- Fixed foot of a small bench robot. It carries the turning arm and houses the first motor and all incoming connections. Datum: turning axis at bench level, x to the rear.
- Bench: four M10 bolts at x, y = ±80 mm; two 6 mm dowels at x 96, y ±92, so that a replacement arm returns to its place.
- Top, z 196: a bearing carrier 200 mm across, centred in a 176 mm bore, with eight M5 screws and a 5 mm dowel on a 188 mm circle.
- Motor: 80 mm square, upright at x 62.3, z 9 to 130, fitted from below.
- Rear: connector panel 108 x 111 x 4 mm, leaning 4.7°, four M4 screws spaced 95 x 100.
- Earth: the motors run on 230 V, so the base has its own earth wire, on bare metal under an M4 screw behind the panel, at y 18 and 40 mm above the panel's middle.
- Underneath: a closing plate with eight M4 screws, seated at z 6.
- Loads: 620 N m tilting, 395 N m twist.
- Coolant mist. 1,200 a year.

The base must be a stiff tube with a room behind it, open above for the bearing carrier, behind for the panel and below for the motor. I cast it in A356 round one sand core. Milled from solid it would start as a block of about 30 kg.

The barrel is 202 mm across with a 7 mm wall. As a full ring it would see 620,000 / (π × 97.5² × 7) = 3 MPa, so the opening into the rear box is affordable. At the top the wall thickens to 13 mm round the 176 mm bore, which gives the M5 threads metal on both sides.

The rear box has 5 mm walls and a 12 mm back, in which a milled recess takes the panel flush. The foot is 206 mm wide. Its underside is relieved by 6 mm between four corner pads, so it bears only at the bolted corners, and a bump in the bench between them does no harm. The same depth seats the closing plate clear of the bench. The outside has 1.2° of draft from a parting plane through the axis.

The model, in FreeCAD:

```python
"""Base."""

import math
import FreeCAD as App
import Part
from FreeCAD import Vector

DRAFT = math.tan(math.radians(1.2))
WALL = 5
BASE_WALL = 7
STOCK = 2
SEAM = 0.8
REBATE = 3.3
BARREL_R = 101
BARREL_TOP = 196
FOOT_HALF, FOOT_FRONT, FOOT_BOW, FOOT_REAR, FOOT_TOP, FOOT_CORNER = 103, -107, -119, 110, 19, 6
PAD_HIGH, PAD_FROM, BOLT_SQUARE, BOLT_SEAT = 6, 70, 160, 22
FOOT_EDGE, FOOT_BLEND, BOX_BLEND = 1.5, 3, 4  # the foot's top edge, and the blends of the barrel into the foot and into the rear box
BOX_HALF, BOX_BOTTOM, BOX_REAR, BOX_LEAN = 60, 15, 151, 4.7
BOX_TOP, BOX_FALL, BOX_ARCH = 174, 12.5, 4  # top edge beside the barrel, its slope in degrees, rise in the middle
PITCH = {2.5: 0.45, 3: 0.5, 4: 0.7, 5: 0.8, 6: 1, 8: 1.25}
CLEARANCE = {2.5: 2.9, 3: 3.4, 4: 4.5, 5: 5.5, 6: 6.6, 8: 9, 10: 11}
DOWEL = {3: 3, 4: 4, 5: 5, 6: 5, 8: 6}  # the pin that clocks a circle of such screws
UNDER = 0.02
LEAD_IN = 0.5
J1_PILOT = 176
RING_BOLTS = (8, 188, 5)  # count, pcd, m
BOTTOM_R = 102
BOTTOM_SCREW_R = 97.5
FOOT_DOWELS = [(96, 92), (96, -92)]
BOTTOM_OPENING, TONGUE_SCREW = [(0, 0, 90), (95, -36, 10), (95, 36, 10)], (105, 50)
PANEL_HALF, PANEL_LOW, PANEL_HIGH, PANEL_THICK = 54, 32, 143, 4
PANEL_SCREWS = [(u, v) for u in (-47.5, 47.5) for v in (37.5, 137.5)]
BOND_AT = (18, 127.5)
BOND_DEEP = 10


def polar(radius, angle):
    return (radius * math.cos(math.radians(angle)), radius * math.sin(math.radians(angle)))


def circle_of(count, diameter, start=0):
    return [polar(diameter / 2, start + 360 * k / count) for k in range(count)]


def tangents(arcs):
    """For each arc (u, v, radius), the direction of the line that leaves it for the next."""
    return [math.atan2(b[1] - a[1], b[0] - a[0]) + math.asin((a[2] - b[2]) / math.dist(a[:2], b[:2])) for a, b in zip(arcs, [*arcs[1:], arcs[0]])]


def outline(arcs):
    """A closed line of arcs (u, v, radius) and their tangents, anticlockwise."""
    if len(arcs) == 1:
        u, v, r = arcs[0]
        return Part.Wire([Part.makeCircle(r, Vector(u, v, 0))])
    ways, edges = tangents(arcs), []

    def on(arc, way):
        return Vector(arc[0] + arc[2] * math.sin(way), arc[1] - arc[2] * math.cos(way), 0)

    for k, arc in enumerate(arcs):
        turn = (ways[k] - ways[k - 1]) % math.tau
        edges += [Part.Arc(on(arc, ways[k - 1]), on(arc, ways[k - 1] + turn / 2), on(arc, ways[k])).toShape(),
                  Part.LineSegment(on(arc, ways[k]), on(arcs[(k + 1) % len(arcs)], ways[k])).toShape()]
    return Part.Wire(edges)


def box_arcs(u0, u1, v0, v1, r):
    return [(u1 - r, v0 + r, r), (u1 - r, v1 - r, r), (u0 + r, v1 - r, r), (u0 + r, v0 + r, r)]


def placed(shape, placement):
    return shape.transformed(placement.toMatrix())


def prism(arcs, low, high):
    """The outline between two heights."""
    face = Part.Face(outline(arcs))
    face.translate(Vector(0, 0, low))
    return face.extrude(Vector(0, 0, high - low))


def middle(edge):
    return edge.valueAt((edge.FirstParameter + edge.LastParameter) / 2)


def on_barrel(point):
    return abs(math.hypot(point.x, point.y) - BARREL_R) < 0.05


def box_back(out=0):
    """The leaning back of the rear box: x across, y upward, z out of the box."""
    lean = math.radians(BOX_LEAN)
    normal = Vector(math.cos(lean), 0, math.sin(lean))
    upward = Vector(-math.sin(lean), 0, math.cos(lean))
    return App.Placement(Vector(BOX_REAR, 0, BOX_BOTTOM) + normal * out, App.Rotation(Vector(0, 1, 0), upward, normal, "ZXY"))


def rear_box(inset=0):
    def section(x):
        top, half, low = BOX_TOP - (x - 80) * math.tan(math.radians(BOX_FALL)) - inset, BOX_HALF - inset, BOX_BOTTOM + inset
        points = [Vector(x, y, z) for y, z in ((half, top), (half, low), (0, low - DRAFT * half), (-half, low), (-half, top))]
        edges = [Part.LineSegment(a, b).toShape() for a, b in zip(points, points[1:])]
        edges.append(Part.Arc(points[-1], Vector(x, 0, top + BOX_ARCH), points[0]).toShape())
        return Part.Wire(edges)

    box = Part.makeLoft([section(60), section(160)], True, True)
    for way in (-1, 1):
        tilt = App.Placement(Vector(0, 0, 0), App.Rotation(Vector(0, 1, 0), way * math.degrees(DRAFT)))
        beyond = Part.makeBox(400, 400, 100, Vector(-200, -200, 0))
        box = box.cut(placed(beyond, box_back(DRAFT * BOX_HALF - inset * 2.4) * tilt))
    return box.makeFillet(6 - inset / 2, [e for e in box.Edges if abs(middle(e).y) > BOX_HALF - inset - 1 and middle(e).z > 120])


def foot_outline():
    ends = []
    for x, bow, way in ((FOOT_REAR, FOOT_REAR + 3, 1), (FOOT_FRONT, FOOT_BOW, -1)):
        rise = abs(bow - x)
        radius = (FOOT_HALF ** 2 + rise ** 2) / (2 * rise)
        centre = Vector(bow - way * radius, 0, 0)
        v = FOOT_HALF - FOOT_CORNER
        u = centre.x + way * math.sqrt((radius - FOOT_CORNER) ** 2 - v ** 2)
        corners = []
        for y in (-way, way):
            corner, across = Vector(u, y * v, 0), Vector(0, y, 0)
            out = (corner - centre) * (1 / (radius - FOOT_CORNER))
            between = out + across
            between.normalize()
            corners.append([corner + way_out * FOOT_CORNER for way_out in (across, between, out)])
        ends.append([*corners[0], Vector(bow, 0, 0), *corners[1][::-1]])
    edges = []
    for points, following in zip(ends, ends[::-1]):
        edges += [Part.Arc(*points[k:k + 3]).toShape() for k in (0, 2, 4)]
        edges.append(Part.LineSegment(points[-1], following[0]).toShape())
    return Part.Wire(edges)


def base_skin():
    barrel = Part.makeCylinder(BARREL_R, BARREL_TOP - 5, Vector(0, 0, 5))
    half = FOOT_HALF + 5
    points = [Vector(-150, y, z) for y, z in ((-half, FOOT_TOP), (-half, 0), (half, 0), (half, FOOT_TOP))]
    edges = [Part.LineSegment(a, b).toShape() for a, b in zip(points, points[1:])]
    edges.append(Part.Arc(points[-1], Vector(-150, 0, FOOT_TOP + 3), points[0]).toShape())
    base = Part.Face(Part.Wire(edges)).extrude(Vector(300, 0, 0))
    base = base.fuse(barrel).removeSplitter()
    base = base.makeFillet(FOOT_BLEND, [e for e in base.Edges if on_barrel(middle(e)) and middle(e).z < FOOT_TOP + 5])

    plan = foot_outline()
    column = Part.Face(plan).extrude(Vector(0, 0, BARREL_TOP + 40))
    column.translate(Vector(0, 0, -20))
    base = base.common(column)
    rim = []
    for e in base.Edges:
        p = middle(e)
        if FOOT_TOP - 1 < p.z < FOOT_TOP + 5 and plan.distToShape(Part.Vertex(p.x, p.y, 0))[0] < 0.01:
            rim.append(e)
    base = base.makeFillet(FOOT_EDGE, rim)

    base = base.fuse(rear_box()).removeSplitter()
    return base.makeFillet(BOX_BLEND, [e for e in base.Edges if on_barrel(middle(e)) and FOOT_TOP + 10 < middle(e).z < BOX_TOP + BOX_ARCH])


DRILL_POINT, REAM_STOCK = 140, 0.2


def turned(profile):
    """A body turned about z from its profile (radius, z)."""
    points = [Vector(r, 0, z) for r, z in profile]
    return Part.Face(Part.makePolygon(points + points[:1])).revolve(Vector(0, 0, 0), Vector(0, 0, 1), 360)


def seat(d, floor, top):
    """A bored fit with a lead-in at its top."""
    r, c = d / 2, LEAD_IN
    return turned([(0, floor), (r, floor), (r, top - c), (r + c + 0.2, top + 0.2), (0, top + 0.2)])


def pilot_hole(kind, d, deep):
    """Diameter and full depth of the drill that goes first."""
    if kind == "tap":
        return round((d - PITCH[d]) * 20 + 0.01) / 20, deep + 1.5 * PITCH[d] + 0.3
    return (round(d - REAM_STOCK, 1), deep + 0.8) if kind == "ream" else (d, deep)


def holes(kind, d, spots, top, deep):
    """Holes of a kind: "tap", "ream" or "sink" (flat bottom)."""
    pilot, full = pilot_hole(kind, d, deep)
    point = 0 if kind == "sink" else pilot / 2 / math.tan(math.radians(DRILL_POINT / 2))
    step = [(pilot / 2, -deep), (d / 2, -deep)] if pilot < d else []
    hole = turned([(0, -full - point), (pilot / 2, -full), *step, (d / 2, 0.2), (0, 0.2)])
    return [hole.translated(Vector(x, y, top)) for x, y in spots]


def places(bolts):
    count, pcd, m = bolts
    return circle_of(count, pcd, 180 / count)


def dowel_at(bolts):
    return polar(bolts[1] / 2, 0)


def dowel_deep(bolts):
    return DOWEL[bolts[2]] + 1


def tapped(m, spots, top, deep=None):
    """Threads 2.4 d deep, unless a depth is given."""
    return holes("tap", m, spots, top, deep or round(2.4 * m))


def pinned(bolts, top):
    return holes("ream", DOWEL[bolts[2]] - UNDER, [dowel_at(bolts)], top, dowel_deep(bolts) + 0.5)


UNDERSIDE = App.Placement(Vector(0, 0, 0), App.Rotation(Vector(1, 0, 0), 180))


def grown(arcs, by):
    return [(u, v, r + by) for u, v, r in arcs]


PANEL_OPENING = box_arcs(5 - PANEL_HALF, PANEL_HALF - 5, PANEL_LOW + 9, PANEL_HIGH - 9, 14)


def bottom_outline():
    return [(0, 0, BOTTOM_R), (101, -46, 10), (101, 46, 10)]


def bottom_screws():
    return [TONGUE_SCREW, *[polar(BOTTOM_SCREW_R, 60 + 48 * k) for k in range(6)], (TONGUE_SCREW[0], -TONGUE_SCREW[1])]


def base_core():
    core = turned([(0, FOOT_TOP), (89, FOOT_TOP), (BARREL_R - BASE_WALL, FOOT_TOP + 6), (BARREL_R - BASE_WALL, 172), (J1_PILOT / 2 - STOCK, 179), (J1_PILOT / 2 - STOCK, BARREL_TOP + 12), (0, BARREL_TOP + 12)])
    for part in (rear_box(WALL),
                 prism(BOTTOM_OPENING, -12, FOOT_TOP + 4),
                 prism(box_arcs(40, 104, -45, 45, 10), 10, 30),
                 placed(prism(PANEL_OPENING, -20, 10), box_back())):
        core = core.fuse(part).removeSplitter()
    bosses = [prism([(u, v, 4.5), (math.copysign(BOX_HALF - 3, u), v, 4.5)], -15.5, -8) for u, v in PANEL_SCREWS]
    bosses.append(prism([(*BOND_AT, 5), (BOND_AT[0], PANEL_HIGH, 5)], -BOND_DEEP - 10, 1.5 - BOND_DEEP))
    for boss in bosses:
        core = core.cut(placed(boss, box_back()))
    return core


def floor_bolts():
    return [(x * BOLT_SQUARE / 2, y * BOLT_SQUARE / 2) for x, y in ((1, 1), (-1, 1), (-1, -1), (1, -1))]


def base_setups():
    """The placement of each set-up and the solids that it takes away."""
    strip, far = PAD_FROM, 150
    top = [
        seat(J1_PILOT, 174, BARREL_TOP),  # pilot of the J1 ring
        *tapped(RING_BOLTS[2], places(RING_BOLTS), BARREL_TOP),  # ring screws
        *pinned(RING_BOLTS, BARREL_TOP),  # ring dowel
    ]
    underside = [
        prism(box_arcs(-strip, strip, -far, far, 12), -PAD_HIGH, 8),  # relief between the pads, across
        prism(box_arcs(-far, far, -strip, strip, 12), -PAD_HIGH, 8),  # relief between the pads, along
        prism(grown(bottom_outline(), 1.5), -PAD_HIGH, 8),  # seat of the bottom plate
        prism(grown(BOTTOM_OPENING, REBATE), -PAD_HIGH - SEAM, 8),  # rebate of the bottom gasket
        *holes("ream", 6, FOOT_DOWELS, 0, 10),  # floor dowels
        *tapped(4, bottom_screws(), -PAD_HIGH, 8),  # bottom plate screws
    ]
    foot = holes("sink", BOLT_SEAT, floor_bolts(), FOOT_TOP + 4, 5)  # seats of the floor bolts
    back = [
        prism(box_arcs(-PANEL_HALF - 0.5, PANEL_HALF + 0.5, PANEL_LOW - 0.5, PANEL_HIGH + 0.5, 8.5), -PANEL_THICK, 5),  # recess of the connector plate
        prism(grown(PANEL_OPENING, REBATE), -PANEL_THICK - SEAM, 5),  # rebate of its gasket
        prism([(*BOND_AT, 6.4)], -BOND_DEEP, 2 - BOND_DEEP),  # seat of the earth lug
        *tapped(4, PANEL_SCREWS, -PANEL_THICK, 7.5),  # connector plate screws
        *tapped(4, [BOND_AT], -BOND_DEEP, 7),  # earth screw
    ]
    return [(App.Placement(), top), (UNDERSIDE, underside), (App.Placement(), foot), (box_back(), back)]


def make_base():
    base = base_skin().cut(base_core())
    for placement, solids in base_setups():
        for solid in solids:
            base = base.cut(placed(solid, placement))
    for x, y in floor_bolts():
        base = base.cut(Part.makeCylinder(CLEARANCE[10] / 2, FOOT_TOP + 3, Vector(x, y, 0)))
    return base.removeSplitter()


result = make_base()
Part.show(result)
```
